Wanted: the wrap-round wall of a coolant-tight enclosure for a servo motor, 80 mm square and 153 mm long, that stands out from a vertical motor plate with its axis 77.5 mm from the plate's left edge and 142.5 mm above the machine table. Flat side walls close it at 0 to 2 and 148 to 150 mm from that edge, the left one with a hand hole under a lid, and a 2 mm frame lies between it and the plate, which has M4 threads 40 and 110 mm from the edge, at heights of 32 and 236 mm. It must carry two panel sockets with M20 threads and an earth stud, let condensation out, and stay within 190 mm of the plate and 310 mm of height; the yearly number is 300.

Floor, back, roof and both fixing tabs can be one strip, so it is a single 2 mm sheet of DC01, laser cut and bent five times. It is 146 mm wide and fits between the side walls; it is welded to them and to the frame before powder coating. Few seams means few places for coolant to enter.

The back wall's inner face is 157 mm from the plate, 4 mm behind the motor. The front ends turn into two upright tabs, which lie on the frame and take the four M4 screws in 4.5 mm holes. The roof slopes down to the upper tab. This tab hangs inside the case, so its two screws are driven through the hand hole. The lower back bend has a larger radius of 18 mm.

Both sockets sit in the back wall, in 20.2 mm holes at 110 mm height, near the two sides. The floor has a 4 mm weep hole and a 4 mm hole for the earth stud.

The part in CadQuery (millimetres):

```python
"""Motor case: x counts from the motor plate's left edge, z from the machine table; the plate's outer face is at y = 130."""

import math
import cadquery as cq

CLEAR = {3: 3.4, 4: 4.5, 5: 5.5, 6: 6.6, 8: 9, 10: 11, 12: 13.5}
MOTOR_PLATE_Y = 130
MOTOR_PLATE_Z = 26
SHEET = 2
BEND_R = 3
SOCKET_HOLE = 20.2
WEEP_HOLE = 4
CASE_W, CASE_FRONT, CASE_BACK, CASE_BOTTOM, CASE_TOP = 150, MOTOR_PLATE_Y + 1.5 * SHEET, 288, 43, 289
CASE = [(CASE_FRONT, MOTOR_PLATE_Z), (CASE_FRONT, CASE_BOTTOM), (CASE_BACK, CASE_BOTTOM, 18), (CASE_BACK, CASE_TOP), (180, CASE_TOP), (CASE_FRONT, 250), (CASE_FRONT, 228)]

EARTH_STUDS = [(36, 240)]
WEEPS = [(75, 200)]
CASE_SCREWS = [(x, z) for x in (40, 110) for z in (32, 236)]
CASE_SOCKETS = [(x, 110) for x in (20, 130)]


def bend_radii(path):
    return [p[2] if len(p) == 3 else BEND_R for p in path[1:-1]]


def sheet_side(profile, path):
    """Draw the left face of a sheet whose middle follows the path."""
    points = [cq.Vector(p[0], p[1]) for p in path]
    ways = [(b - a).normalized() for a, b in zip(points, points[1:])]
    lefts = [cq.Vector(-w.y, w.x) for w in ways]
    start = points[0] + lefts[0] * (SHEET / 2)
    end = points[-1] + lefts[-1] * (SHEET / 2)

    profile = profile.lineTo(start.x, start.y)
    for i, r in enumerate(bend_radii(path)):
        corner = points[i + 1]
        turn = math.copysign(1, ways[i].cross(ways[i + 1]).z)
        setback = r * math.tan(ways[i].getAngle(ways[i + 1]) / 2)
        centre = corner - ways[i] * setback + lefts[i] * (turn * r)
        side_r = r - turn * SHEET / 2
        a = corner - ways[i] * setback + lefts[i] * (SHEET / 2)
        m = centre + (corner - centre).normalized() * side_r
        b = corner + ways[i + 1] * setback + lefts[i + 1] * (SHEET / 2)
        profile = profile.lineTo(a.x, a.y).threePointArc((m.x, m.y), (b.x, b.y))
    return profile.lineTo(end.x, end.y)


def pierced(plane, origin, places, d):
    """Cutter for holes through the sheet on both sides of the plane."""
    return cq.Workplane(plane, origin=origin).pushPoints(places).circle(d / 2).extrude(2 * SHEET, both=True)


profile = cq.Workplane("YZ", origin=(SHEET, 0, 0)).moveTo(CASE_FRONT + SHEET / 2, MOTOR_PLATE_Z)
profile = sheet_side(profile, CASE)
profile = sheet_side(profile, CASE[::-1])

result = (
    profile.close()
    .extrude(CASE_W - 2 * SHEET)
    .cut(pierced("XZ", (0, MOTOR_PLATE_Y + SHEET, 0), CASE_SCREWS, CLEAR[4]))
    .cut(pierced("XZ", (0, CASE_BACK + 1, 0), CASE_SOCKETS, SOCKET_HOLE))
    .cut(pierced("XY", (0, 0, CASE_BOTTOM - 1), EARTH_STUDS, 4))
    .cut(pierced("XY", (0, 0, CASE_BOTTOM - 1), WEEPS, WEEP_HOLE))
)
```
